A vineyard robot keeps its fuses and drive controller behind a door in its rear wall. This part holds them upright, facing the door. Heights are from the body's floor, widths from its centre line.

- Neighbours: the aluminium floor below, and the edge of a 3 mm aluminium shelf whose top is at 155 mm. The part stands against that edge.
- Doorway: 184 mm wide, from 31 to 223 mm high, about 70 mm behind the part.
- Carries two fuse blocks side by side, centred 40 mm either side of the middle at 170 mm. Each has two M4 fixings 96 mm apart, one above the other.
- Carries a 160 x 80 mm circuit board centred at 73 mm, held 7 mm clear by six M3 fixings at 75 mm across and 70 mm up.
- Fuses and plugs are pushed in by hand, with about 50 N.
- Everything is fitted from the door side only.
- Five a year.

Everything here faces one way, so a flat plate will do. I cut it by laser from 3.04 mm 5052, which welds to the floor and to the shelf's edge.

It is 176 mm wide and 231 mm high, so its edges lie 13 mm from the middles of the board's end fixings and of the top fuse fixings. The two top corners are rounded to 6 mm.

Nobody can hold a nut behind it once it is welded in. The four fuse holes are therefore 5.4 mm, for pressed-in M4 nuts, and the six board holes 4.2 mm, for pressed-in standoffs.

The part above the shelf is a free cantilever. A 50 N push 70 mm above the shelf gives 3,500 N mm on a section modulus of 176 × 3.04² / 6 = 271 mm³, or 13 MPa. It needs no bent edge.

The model, in build123d:

```python
"""Fuse panel. Stands on the floor against the rear shelf's edge, and faces the door; y = 0 is its foot"""

from build123d import *

T = 3.04  # 5052 sheet
CLINCH = {4: (5.4, 7.9, 2), 6: (8.7, 11, 4)}  # clinch nuts: hole, body, height
STANDOFF_HOLE = 4.2
BOX_Z = 170
FLOOR_Z = BOX_Z + T
FUSE_PANEL_W, FUSE_PANEL_TOP = 176, 404
FUSES_X = 40
FUSES_Z = 343
FUSES_FIX = 96
CONTROLLER_Z = 246
CONTROLLER_HOLES = [(x, y) for x in (-75, 0, 75) for y in (-35, 35)]
Z = Vector(0, 0, 1)
STANDING = (Align.CENTER, Align.CENTER, Align.MIN)


def aim(at, way, across=None):
    """A place whose z points along way."""
    return Plane(at, x_dir=across, z_dir=way).location


def corners(size, x=0, y=0):
    """The four corners of a rectangle about (x, y)."""
    return [(x + sx * size[0] / 2, y + sy * size[1] / 2) for sx in (-1, 1) for sy in (-1, 1)]


def drill(d, depth, way, places):
    """Holes that start at the places and run along way."""
    with Locations(*[aim(p, way) for p in places]):
        Cylinder(d / 2, depth, align=STANDING, mode=Mode.SUBTRACT)


high = FUSE_PANEL_TOP - FLOOR_Z
with BuildPart() as panel:
    with BuildSketch() as outline:
        Rectangle(FUSE_PANEL_W, high, align=(Align.CENTER, Align.MIN))
        fillet(outline.vertices().group_by(Axis.Y)[-1], 6)
    extrude(amount=T)
    drill(CLINCH[4][0], T, Z, corners((2 * FUSES_X, FUSES_FIX), 0, FUSES_Z - FLOOR_Z))
    drill(STANDOFF_HOLE, T, Z, [(x, y + CONTROLLER_Z - FLOOR_Z) for x, y in CONTROLLER_HOLES])

result = panel.part
```
